- Leads a bare RF wire through an earthed aluminium wall. Two per unit, 600 a year.
- Wire: 1.6 mm, straight, at up to 1 kV peak and 13.56 MHz, and up to 200 °C in the worst use.
- Wall: 16 thick, with a 7 mm hole that widens to 10 mm over the last 2 mm at the rear.
- A steel sheet 1.2 thick is screwed flat against the wall's rear afterwards; its hole, in line, is 7.5.
- Behind the wall's rear face, a circuit board stands 13 away.
- The bush must stay in place without glue, and the wire is pushed through it from the front.

Heat and RF loss point to PTFE: it stands 260 °C and hardly warms in the field. It is soft, but nothing loads it here. It is turned from rod, the long end on the bar and the short one in a collet.

The body is 6.9 mm in the 7 mm hole. A collar of 9.8 × 2 sits in the widened part, flush with the wall. The sheet's 7.5 mm hole is smaller than the collar, so the sheet traps the bush.

The bore of 2.0 lets the 1.6 wire slide in and leaves 2.45 mm of PTFE round it. At both ends the bush stands 4 mm proud of the wall, to lengthen the path over its surface. From bore to metal that path is about 6 mm in front. At the rear the sheet takes 1.2 of it and about 5 remains. The board is still 9 mm away.

The part in CadQuery (millimetres):

```python
"""Lead bush."""

import cadquery as cq

BLOCK_T = 16
EDGE = 0.4
BUSH_D, BUSH_BORE, BUSH_PROUD = 7, 2, 4
BUSH_COLLAR_D, BUSH_COLLAR_T = 10, 2

r, collar, bore = BUSH_D / 2 - 0.05, BUSH_COLLAR_D / 2 - 0.1, BUSH_BORE / 2

result = (
    cq.Workplane("XZ")
    .polyline([
        (bore, -BUSH_PROUD),
        (r - EDGE, -BUSH_PROUD),
        (r, EDGE - BUSH_PROUD),
        (r, BLOCK_T - BUSH_COLLAR_T),
        (collar, BLOCK_T - BUSH_COLLAR_T),
        (collar, BLOCK_T),
        (r, BLOCK_T),
        (r, BLOCK_T + BUSH_PROUD - EDGE),
        (r - EDGE, BLOCK_T + BUSH_PROUD),
        (bore, BLOCK_T + BUSH_PROUD),
    ])
    .close()
    .revolve(360, (0, 0, 0), (0, 1, 0))
)
```
